A small brushed motor drives a crown gear at right angles through this pinion. Distances run along the motor shaft from the motor's front face.
- Shaft 2.00 mm, ending at 9.5 mm. From 3.0 to 6.1 mm it has a straight knurl, 2.04 mm over the crests. The front boss ends at 1.6 mm.
- Crown gear: 26 teeth, module 0.5, 20°. Its teeth cross the shaft line from 7.35 to 8.35 mm; their tips lie 1.7 mm and their roots 2.85 mm below the shaft axis. It must turn 3.25 times slower than the motor.
- Another wheel passes 3.05 mm above the axis.
- The motor is fitted and removed with the pinion on it, through a 6.25 mm hole.
- 9,630 rpm; 7 mN m when the output jams.
- Stored in damp rooms; 2,000,000 a year.

A ratio of 3.25 on 26 teeth gives 8 teeth. With a shift of 0.4 modules they are 5.3 mm over the tips, which passes the 6.25 mm hole and stays 0.2 mm off the crown's roots and 0.4 mm under the wheel above.

The difficulty is the grip. Under the teeth only 0.48 mm of plastic surrounds the shaft, too thin to carry a press fit as well as tooth load. I put a plain hub behind the teeth, 4.8 mm across and 3.4 mm long, and press only that on the knurl, with a 1.97 mm bore. Under the teeth the bore opens to 2.04 mm and does not grip the shaft.

The material is acetal, since nylon would swell in damp air and let go of the shaft. It is moulded, parted between hub and teeth. The tooth tips are chamfered at the free end, which slides into the crown when the motor goes in.

CAD program (build123d, mm):

```python
"""Motor pinion. Z runs along the shaft toward its free end, from the hub's rear face, which sits 2.7 mm in front of the motor's front face."""

from math import acos, cos, degrees, pi, radians, tan
from build123d import *

DRAFT = 1
LEAD_IN = 0.3
MODULE, PRESSURE_ANGLE, BACKLASH = 0.5, 20, 0.08
MOTOR_PINION = (8, 0.4, 0.9, 1.4, 0.2)
PINION_L = 6.8
PINION_HUB_D = 4.8
PINION_HUB_L = 3.4
PINION_BORE, PINION_FREE_BORE = 1.97, 2.04


def polar(radius, angle):
    return Vector(radius, 0).rotate(Axis.Z, angle)


def post(d, z0, z1, draft=DRAFT):
    """A boss or core pin, d across at z0, that narrows toward z1."""
    length = abs(z1 - z0)
    root = Plane(origin=(0, 0, z0), x_dir=(1, 0, 0), z_dir=(0, 0, z1 - z0))
    if not draft:
        return Solid.make_cylinder(d / 2, length, root)
    return Solid.make_cone(d / 2, d / 2 - length * tan(radians(draft)), length, root)


def lead_in(d, z, way):
    """The chamfer at the mouth of a bore that runs from z up (way 1) or down (-1)."""
    return post(d + 2 * LEAD_IN, z, z + way * 1.5 * LEAD_IN, 45)


def teeth(gear):
    """Outline of an involute spur gear with rounded roots; the first tooth points along X."""
    count, shift, addendum, dedendum, root_arc = gear
    alpha = radians(PRESSURE_ANGLE)
    pitch_r = MODULE * count / 2
    base_r = pitch_r * cos(alpha)
    tip_r = pitch_r + MODULE * (addendum + shift)
    root_r = pitch_r + MODULE * (shift - dedendum)
    foot_r = root_r + MODULE * root_arc
    thickness = MODULE * (pi / 2 + 2 * shift * tan(alpha)) - BACKLASH / 2

    def half_angle(r):
        roll = acos(min(base_r / r, 1))
        return degrees(thickness / (2 * pitch_r) + tan(alpha) - alpha - tan(roll) + roll)

    radii = [foot_r + (tip_r - foot_r) * k / 6 for k in range(7)]
    step = 360 / count
    with BuildLine() as tooth:
        Spline([polar(r, -half_angle(r)) for r in radii])
        ThreePointArc(polar(tip_r, -half_angle(tip_r)), polar(tip_r, 0), polar(tip_r, half_angle(tip_r)))
        Spline([polar(r, half_angle(r)) for r in reversed(radii)])
        ThreePointArc(polar(foot_r, half_angle(foot_r)), polar(root_r, step / 2), polar(foot_r, step - half_angle(foot_r)))
    with BuildSketch() as outline:
        make_face([edge.rotate(Axis.Z, k * step) for k in range(count) for edge in tooth.edges()])
    return outline.sketch


def toothed(gear, z0, z1):
    with BuildPart() as wheel:
        extrude(teeth(gear).moved(Pos(0, 0, z0)), amount=z1 - z0, dir=(0, 0, 1))
    return wheel.part


def pinion_teeth(gear, z0, z1):
    """A pinion whose tips are chamfered at z1, the end that slides into mesh."""
    count, shift, addendum, *_ = gear
    end_d = MODULE * (count + 2 * (shift + addendum)) - 2 * LEAD_IN
    with BuildPart() as pinion:
        add(toothed(gear, z0, z1))
        add(post(end_d, z1, z0, -45), mode=Mode.INTERSECT)
    return pinion.part


with BuildPart() as pinion:
    add(post(PINION_HUB_D, PINION_HUB_L, 0))
    add(pinion_teeth(MOTOR_PINION, PINION_HUB_L, PINION_L))
    add(post(PINION_BORE, 0, PINION_HUB_L, 0), mode=Mode.SUBTRACT)
    add(post(PINION_FREE_BORE, PINION_HUB_L, PINION_L, 0), mode=Mode.SUBTRACT)
    add(lead_in(PINION_BORE, 0, 1), mode=Mode.SUBTRACT)

result = pinion.part
```
